- Short link between hip and knee of a toy robot's left leg.
- Datum: X from the toy's midplane, Y up, Z forward, mm.
- Hip: Ø2.5 steel pin along X at Y 92, Z 24, tight in a fork with inner faces at X 7 and 17.22. The thigh swings 20 degrees each way; the fork's bridge, at Y 97.9, can stop it.
- Knee: a link 8.5 wide, centred on X 13.1, turns 90 degrees on a Ø2.5 knurled pin at Y 75, Z 24. The pin is 15 long and goes in from the midplane side. The link carries its own friction ring.
- A 5 x 2 O-ring at the hip's inner face, squeezed 27 %, holds the swing.
- The shin slides over the knee: below Y 79 stay within Z 18.2 to 29.7.
- A child may push the sole, 88 below the hip pin, with 10 N.

Two pins 17 mm apart leave room for a solid-looking block and little else. I mould it in ABS, parted at the pins' axes, with side pins for the holes.

At the hip, the inner face is at X 8.46. That leaves 1.46 mm for the ring, which is stretched over a 5.25 mm spigot and stays put while the fork goes on. The hole is 2.7 mm, so the pin runs free and the ring's squeeze gives the friction.

The knee's fork is 8.8 mm wide. Its first cheek has a 2.47 mm hole that grips the knurl, and the far one a 2.6 mm slip hole.

The upper corners meet the bridge at 20 degrees, 3.7 mm from the pin's axis. The push then puts 880 / 3.7 = 240 N there. Over 6.8 mm of bearing length that is 240 / (2.5 x 6.8) = 14 MPa, safe for ABS.

The block is cored from the back, leaving a 1.2 mm front wall.

The model, in build123d:

```python
"""Left thigh."""

import math
from functools import cache
from build123d import *

WALL, DRAFT, FINE_DRAFT = 1.2, 1, 0.6
LINE_WIDTH, LINE_DEPTH = 0.5, 0.3  # panel lines
LEG_HOLE, LEG_SLIP, LEG_EYE, LEAD_IN = 2.47, 2.6, 2.7, 0.3  # seat of the knurl, the knee's far cheek, eye that turns
PLAY = 0.2
CORD = 1
ARM_CORD = 1.5
LEG_CORD = 2
SQUEEZE = 0.27
LEG_RING = (5, LEG_CORD)
RING_GAP, ARM_RING_GAP, LEG_RING_GAP = (cord * (1 - SQUEEZE) for cord in (CORD, ARM_CORD, LEG_CORD))
SPIGOT_D = 1.05 * LEG_RING[0]  # a leg's ring is stretched over it, and stays there while the fork goes on
HIP_SWING = 20
HIP_PIN_AT, KNEE_AT, BRIDGE_Y = (92, 24), (75, 24), (97.9, 100.9)
KNEE_X = 13.1
KNEE_WIDTH = 8.5
KNEE_R = 4.7
KNEE_LIP = 3
HIP_CHEEKS, THIGH_OUT = ((4.7, 7), (17.22, 20.2)), 17.2  # the hip block's fork
KNEE_FORK = KNEE_WIDTH / 2 + 0.15
HIP_RING_FLOOR = HIP_CHEEKS[0][1] + LEG_RING_GAP
SHELF_Z = 26.4
THIGH_X, THIGH_HALF, PIN_STEP_X = 6, 5.5, 11
THIGH_PLAN = [(HIP_RING_FLOOR, 99), (HIP_RING_FLOOR, 86), (THIGH_X, 82), (THIGH_X, 69), (21, 69), (21.9, 77, 2), (28, 79.8, 1), (28, 81.7, 0.5), (THIGH_OUT, 81.7), (THIGH_OUT, 99)]
CUT, KEEP = Mode.SUBTRACT, Mode.INTERSECT
PLAN, SIDE = Plane.XY, Plane.YZ


def inset(points, by):
    """The outline moved inward; round corners keep their centres."""
    spots = [Vector(*p[:2]) for p in points]
    hand = math.copysign(1, sum(a.cross(b).Z for a, b in zip(spots, spots[1:] + spots[:1])))
    moved = []
    for k, point in enumerate(points):
        come, go = (spots[k] - spots[k - 1]).normalized(), (spots[(k + 1) % len(spots)] - spots[k]).normalized()
        spot = spots[k] + Vector(0, 0, hand).cross(come + go) * (by / (1 + come.dot(go)))
        bulge = math.copysign(1, hand * come.cross(go).Z)
        moved.append((spot.X, spot.Y, *[max(r - by * bulge, 0.3) for r in point[2:]]))
    return moved


def outline(points, plane=PLAN, level=0):
    """The closed wire through the corners."""
    spots = [plane.from_local_coords((*p[:2], level)) for p in points]
    corners = []
    for k, point in enumerate(points):
        here = spots[k]
        if len(point) == 2:
            corners.append((here, None, here))
            continue
        back, on = spots[k - 1] - here, spots[(k + 1) % len(spots)] - here
        half = math.radians(back.get_angle(on)) / 2
        reach = min(point[2] / math.tan(half), 0.49 * back.length, 0.49 * on.length)
        middle = here + (back.normalized() + on.normalized()).normalized() * (reach * (1 - math.sin(half)) / math.cos(half))
        corners.append((here + back.normalized() * reach, middle, here + on.normalized() * reach))
    edges = []
    for (start, middle, end), following in zip(corners, corners[1:] + corners[:1]):
        if middle is not None:
            edges.append(Edge.make_three_point_arc(start, middle, end))
        edges.append(Edge.make_line(end, following[0]))
    return Wire(edges)


def block(points, start, end, wall=0, draft=DRAFT, plane=PLAN):
    """An extrusion that has the outline, less wall, at start and narrows toward end by the draft."""
    first = outline(inset(points, wall), plane, start)
    if not draft:
        return Solid.extrude(Face(first), plane.z_dir * (end - start))
    return Solid.make_loft([first, outline(inset(points, wall + abs(end - start) * math.tan(math.radians(draft))), plane, end)], ruled=True)


def across(points, start=-60, end=60, wall=0, draft=0):
    """A side view extruded along X."""
    return block(points, start, end, wall, draft, SIDE)


def upright(points, start=-10, end=70, wall=0):
    """A plan extruded along Z without draft."""
    return block(points, start, end, wall, 0)


def rect(u0, u1, v0, v1, *radius):
    return [(u0, v0, *radius), (u1, v0, *radius), (u1, v1, *radius), (u0, v1, *radius)]


def about(at, width, length, *radius):
    return rect(at[0] - width / 2, at[0] + width / 2, at[1] - length / 2, at[1] + length / 2, *radius)


def flared(x0, x1, root, mouth, end):
    """The plan of a fork's gap, with a lead-in at its mouth."""
    way = math.copysign(0.7, mouth - root)
    left, right = ([(x, root), (x, mouth - 2 * way), (x + lead, mouth + way / 7), (x + lead, end)] for x, lead in ((x0, -0.7), (x1, 0.7)))
    return left + right[::-1]


def post(at, d, start, end, draft=0, plane=PLAN):
    """A round post or hole, d across at start."""
    base = Plane(plane.from_local_coords((*at, start)), plane.x_dir, plane.z_dir * math.copysign(1, end - start))
    length = abs(end - start)
    if not draft:
        return Solid.make_cylinder(d / 2, length, base)
    return Solid.make_cone(d / 2, d / 2 - length * math.tan(math.radians(draft)), length, base)


def shaft(at, d, start, end, draft=0):
    """The same along X."""
    return post(at, d, start, end, draft, SIDE)


def beyond(a, b, c, wall=0):
    """All that lies outside the flat face through three points, which run anticlockwise seen from outside."""
    a, b, c = Vector(a), Vector(b), Vector(c)
    return upright(about((0, 0), 300, 300), -wall, 150).moved(Plane(a, b - a, (b - a).cross(c - a)).location)


def strip(line, width=LINE_WIDTH):
    """The outline of a line of that width."""
    spots = [Vector(*p) for p in line]
    ways = [(b - a).normalized() for a, b in zip(spots, spots[1:])]
    aside = [Vector(0, 0, width / 2).cross(a + b) / (1 + a.dot(b)) for a, b in zip(ways[:1] + ways, ways + ways[-1:])]
    return [(p.X, p.Y) for p in [s + n for s, n in zip(spots, aside)] + [s - n for s, n in zip(spots, aside)][::-1]]


def pin_hole(at, d, mouth, end):
    """A hole along X with a lead-in at its mouth."""
    inward = math.copysign(1, end - mouth)
    return shaft(at, d, mouth, end) + shaft(at, d + 2 * LEAD_IN + 0.2, mouth - 0.1 * inward, mouth + (LEAD_IN + 0.2) * inward, 45)


@cache
def make_left_thigh():
    (top, z), knee = HIP_PIN_AT, KNEE_AT[0]
    front, back, swing = z + THIGH_HALF, z - THIGH_HALF, math.radians(HIP_SWING)
    stop = (BRIDGE_Y[0] - top - THIGH_HALF * math.sin(swing)) / math.cos(swing)  # these corners meet the hip's bridge
    side = [(top + stop, front), (top + THIGH_HALF, z), (top + stop, back), (knee - 4.5, back, 4), (knee - 4.5, front, 4)]
    fork = lambda root: flared(KNEE_X - KNEE_FORK, KNEE_X + KNEE_FORK, root, knee - 4.5, 60)
    with BuildPart() as part:
        add([block(THIGH_PLAN, z, front + 1, draft=FINE_DRAFT), block(THIGH_PLAN, z, back - 1, draft=FINE_DRAFT)])
        add(across(side), mode=KEEP)
        add([block(rect(22.3, 30, 70, 90), SHELF_Z - 0.8, 10, draft=-FINE_DRAFT), beyond((23, 70, front), (29, 70, front - 1.4), (23, 80, front))], mode=CUT)
        add(block(rect(13.2, 16.2, 80.5, 87, 0.5), front - 1, front + 0.7, draft=20))
        add(shaft(HIP_PIN_AT, SPIGOT_D, HIP_CHEEKS[0][1] + PLAY, HIP_RING_FLOOR + 1))
        add([block(fork(knee + KNEE_LIP), z, 40, draft=-FINE_DRAFT), block(fork(knee + KNEE_R + 0.2), z + 4, 10, draft=-FINE_DRAFT)], mode=CUT)
        add(block([(THIGH_X + 1.9, knee + 6.4), (15.8, knee + 6.4), (15.8, top - 4), (14.4, top - 3), (14.4, top + 3.4), (11.2, top + 3.4), (11.2, top - 3), (9.9, top - 4), (9.9, top - 6.6)], back - 1, front - WALL), mode=CUT)
        add(block(rect(KNEE_X + KNEE_FORK + 1.3, 20.9, knee + 2.8, knee + 5.4, 0.4), back - 1, front - 1.6), mode=CUT)
        add([upright(strip(line), front - LINE_DEPTH, 40) for line in ([(11.8, 79.5), (11.8, 86.5)], [(18.6, 74), (18.6, 81)])], mode=CUT)
        add([pin_hole(HIP_PIN_AT, LEG_EYE, THIGH_OUT, 0), pin_hole(KNEE_AT, LEG_HOLE, THIGH_X, PIN_STEP_X), shaft(KNEE_AT, LEG_SLIP, PIN_STEP_X, 23)], mode=CUT)
    return part.part


result = make_left_thigh()
```
